The receiver's aerial should lie across the tail of a quadcopter, just behind the body. Please design its holder; 400 a year.

Datum: the midpoint between the two tail posts, on top of the lower tail plate. The posts are 5 mm across, at 15 mm left and right, and 28 mm high. The plate is 3 mm thick and 39 mm wide, and ends 9 mm aft. Nothing may hang below its underside.

The aerial is a straight rod, 2 mm thick and 135 mm long, with a 14 × 7 × 5 mm block at its middle. The last 15 mm at each end are 3.2 mm thick. Its axis lies 22 mm aft and 1.5 mm up. A thin coaxial cable comes to the block along the centreline. The aerial weighs 3 g, and it must be possible to lay it in from above.

Two collars drop over the posts and fix the holder's place. They are bored to 5.4 mm, so they slide on without force, and a little adhesive on the plate holds them down. A bridge joins them. It is only 4 mm high, so the coaxial cable passes over it.

Two horns, 6 mm wide, reach aft at 18 mm either side. The aerial's block fits between them with room to spare.

The aerial lies low, and this shapes the horns. Its slot goes down to 0.4 mm above the plate's level, which would leave almost no floor. Half a millimetre behind the plate's end the horns therefore step down by 2.8 mm. That gives 3.2 mm under the slot and stays above the plate's underside. The slots are 2.2 mm wide and open at the top. They don't grip the aerial, so a drop of adhesive over the rod in each slot holds it in flight.

Loads are tiny and the shape is irregular, so it is printed in nylon powder, without a mould.

The model, in build123d:

```python
"""Aerial holder. Two collars on the tail posts, and two horns that step down behind the lower tail plate and carry the aerial.

The origin is the midpoint between the posts, on top of the plate, with +y aft. TAIL_Y, TAIL_POST, AERIAL_Y and HORN_TO give y from the quadcopter's middle, 177 mm further forward.
"""

from build123d import *

TAB_PLAY, RELIEF_R = 0.2, 1.1  # for corner reliefs in routed plates; this printed part has none
TAIL_Y = 186
TAIL_POST = (15, 177)
COLLAR_OD, COLLAR_BORE = 9, 5.4  # printed collars on the posts
AERIAL_Y = 199
AERIAL_Z = 1.5
AERIAL_D = 2
HORN_X, HORN_T, HORN_H, HORN_DROP, HORN_TO = 18, 6, 8, 2.8, 204
AERIAL_COLLAR_H, BRIDGE_T, BRIDGE_H = 13, 3, 4
ON_BASE = (Align.CENTER, Align.CENTER, Align.MIN)


def pair(x, y):
    return [(-x, y), (x, y)]


def outline(corners):
    """A polygon with rounded corners. A radius of None is a square inside corner with a relief for the cutter."""
    with BuildSketch() as sketch:
        Polygon(*[c[:2] for c in corners], align=None)
        for x, y, r in corners:
            if r:
                fillet(sketch.vertices().sort_by_distance((x, y, 0))[0], r)
        for k, (x, y, r) in enumerate(corners):
            if r is None:
                ways = [(Vector(c[:2]) - Vector(x, y)).normalized() for c in (corners[k - 1], corners[(k + 1) % len(corners)])]
                with Locations(Vector(x, y) + (ways[0] + ways[1]).normalized() * (RELIEF_R - TAB_PLAY)):
                    Circle(RELIEF_R, mode=Mode.SUBTRACT)
    return sketch.sketch


reach, tip, step = AERIAL_Y - TAIL_POST[1], HORN_TO - TAIL_POST[1], TAIL_Y - TAIL_POST[1] + 0.5
horn = outline([(0, 0, 0), (step, 0, 0), (step, -HORN_DROP, 0.5), (tip, -HORN_DROP, 1), (tip, HORN_H - HORN_DROP, 1), (2 * step, HORN_H - HORN_DROP, 3), (step, HORN_H, 3), (0, HORN_H, 1)])
with BuildPart() as holder:
    with Locations(*pair(TAIL_POST[0], 0)):
        Cylinder(COLLAR_OD / 2, AERIAL_COLLAR_H, align=ON_BASE)
    with Locations((0, BRIDGE_T / 2 + 0.5)):
        Box(2 * TAIL_POST[0], BRIDGE_T, BRIDGE_H, align=ON_BASE)
    with BuildSketch(Plane.YZ.offset(-HORN_X), Plane.YZ.offset(HORN_X)):
        add(horn)
    extrude(amount=HORN_T / 2, both=True)
    with Locations(*pair(TAIL_POST[0], 0)):
        Hole(COLLAR_BORE / 2)
    with BuildSketch(Plane.YZ):
        with Locations((reach, AERIAL_Z + HORN_H / 2)):
            SlotCenterToCenter(HORN_H, AERIAL_D + 0.2, rotation=90)  # the aerial's bed
    extrude(amount=HORN_TO, both=True, mode=Mode.SUBTRACT)

result = holder.part
```
